Fingers must be kept off a belt pulley that stands up through the top of a sheet-metal box. From the pulley's axis on the box's rear face: the pulley is 60 mm across its flanges and runs from 6 to 46 mm forward; the box's top face is 12 mm up, with a gap 68 mm wide that also opens the rear wall from 3 mm up; the lid's flange covers the top from 68 mm forward. A 20 mm shaft enters from the rear through a 36 mm hole; a 32 mm lock nut on the shaft, 3 mm behind the rear wall, keeps fingers out of that hole. Two M4 nuts sit in the top, 44 mm to the right, at 17 and 35 mm forward. The belt leaves downward. 200 a year, without moulds.

Part of a drum with closed ends, a flat rim and a locating tongue would take several bends and welds in sheet. Sintered from PA12 powder it is one piece and needs no tool; it is built standing on its rear wall.

The drum's inside radius is 33 mm, 3 mm clear of the pulley's flanges, and its end walls leave 3.5 mm at each end. All walls are 2.5 mm. It is cut off level with the box's top, so the belt runs freely below.

The rim lies on the box and continues past the drum to 67.5 mm forward, where it meets the lid's flange with 0.5 mm to spare and shuts the rest of the gap. At the rear a tongue drops into the opening with 0.3 mm of play on each side; it locates the guard and fills the slot in the rear wall. An ear on the right reaches the two M4 nuts.

CAD program (build123d, mm):

```python
"""Right pulley guard."""

import math
from collections import namedtuple
from build123d import *

EY = Vector(0, 1, 0)
EZ = Vector(0, 0, 1)
RIGHT = 1
Thread = namedtuple("Thread", "pitch clear counterbore head key")
METRIC = {3: Thread(0.5, 3.4, 6.5, 5.5, 2.5), 4: Thread(0.7, 4.5, 8, 7, 3), 5: Thread(0.8, 5.5, 9, 8.5, 4),
          6: Thread(1, 6.6, 11, 10, 5), 8: Thread(1.25, 9, 14, 13, 6), 10: Thread(1.5, 11, 18, 16, 8),
          16: Thread(2, 17.5, 26, 24, 14)}
BOX_DEPTH = 82
BOX_TOP = 12
LID_FLANGE = 14
LID_PLAY = 0.5
PULLEY_GAP, PULLEY_GAP_UP, SCREW_HOLE = 68, 3, 36  # the gap's width, its lower edge in the box's rear wall, and the shaft's hole
GUARD_R, GUARD_T, GUARD_L, GUARD_RIM, GUARD_PLAY = 33, 2.5, 52, 38, 0.3
GUARD_SCREW_X, GUARD_SCREWS_Y, GUARD_EAR = 44, (17, 35), 8
UP = (Align.CENTER, Align.CENTER, Align.MIN)
DOWN = (Align.CENTER, Align.CENTER, Align.MAX)


def frame(origin, z=EZ, x=None):
    """The place at origin whose z axis, and x axis if given, point those ways."""
    return Plane(Vector(origin), x_dir=x, z_dir=z).location


def slab(xs, ys, zs, mode=Mode.ADD):
    """A block between two x, two y and two z."""
    with Locations(tuple(sum(pair) / 2 for pair in (xs, ys, zs))):
        Box(*(abs(b - a) for a, b in (xs, ys, zs)), mode=mode)


def boss(points, out, d, height):
    with Locations(*[frame(p, out) for p in points]):
        Cylinder(d / 2, height, align=UP)


def drill(points, out, d, depth, point=False):
    """Holes into the face that looks along out; a blind one ends in the drill's point."""
    with Locations(*[frame(p, out) for p in points]):
        Cylinder(d / 2, depth, align=DOWN, mode=Mode.SUBTRACT)
    if point:
        with Locations(*[frame(Vector(p) - out * depth, -out) for p in points]):
            Cone(d / 2, 0, d / 2 * math.tan(math.radians(20)), align=UP, mode=Mode.SUBTRACT)


def outline(corners, plane=Plane.XY):
    """A sketch through corners (x, y) or (x, y, radius)."""
    points = [c[:2] for c in corners]
    if sum(a[0] * b[1] - a[1] * b[0] for a, b in zip(points, points[1:] + points[:1])) < 0:
        points.reverse()
    with BuildSketch(plane) as sketch:
        Polygon(*points, align=None)
        for x, y, radius in (c for c in corners if len(c) == 3):
            fillet(sketch.vertices().sort_by_distance((x, y, 0))[0], radius)
    return sketch.sketch


side = RIGHT

front, tongue, ear = BOX_DEPTH - LID_FLANGE - LID_PLAY, PULLEY_GAP / 2 - GUARD_PLAY, GUARD_SCREW_X + GUARD_EAR
near, far = GUARD_SCREWS_Y[0] - GUARD_EAR, GUARD_SCREWS_Y[1] + GUARD_EAR
rim = [(-GUARD_RIM, 0, 2), (GUARD_RIM, 0, 2), (GUARD_RIM, near, 3), (ear, near, 4), (ear, far, 4), (GUARD_RIM, far, 3),
       (GUARD_RIM, front, 2), (-GUARD_RIM, front, 2)]
with BuildPart() as guard:
    boss([(0, 0, 0)], EY, 2 * (GUARD_R + GUARD_T), GUARD_L)
    fillet(guard.faces().sort_by(Axis.Y)[-1].edges(), GUARD_T)
    split(bisect_by=Plane.XY.offset(BOX_TOP))
    extrude(outline([(side * c[0], *c[1:]) for c in rim], Plane.XY.offset(BOX_TOP)), GUARD_T)
    slab((-tongue, tongue), (0, GUARD_T), (PULLEY_GAP_UP + 1, BOX_TOP))  # locates it in the gap
    drill([(0, GUARD_T, 0)], -EY, 2 * GUARD_R, GUARD_L - 2 * GUARD_T)
    drill([(0, 0, 0)], -EY, SCREW_HOLE, GUARD_T)
    drill([(side * GUARD_SCREW_X, y, BOX_TOP) for y in GUARD_SCREWS_Y], -EZ, METRIC[4].clear, GUARD_T)

result = guard.part
```
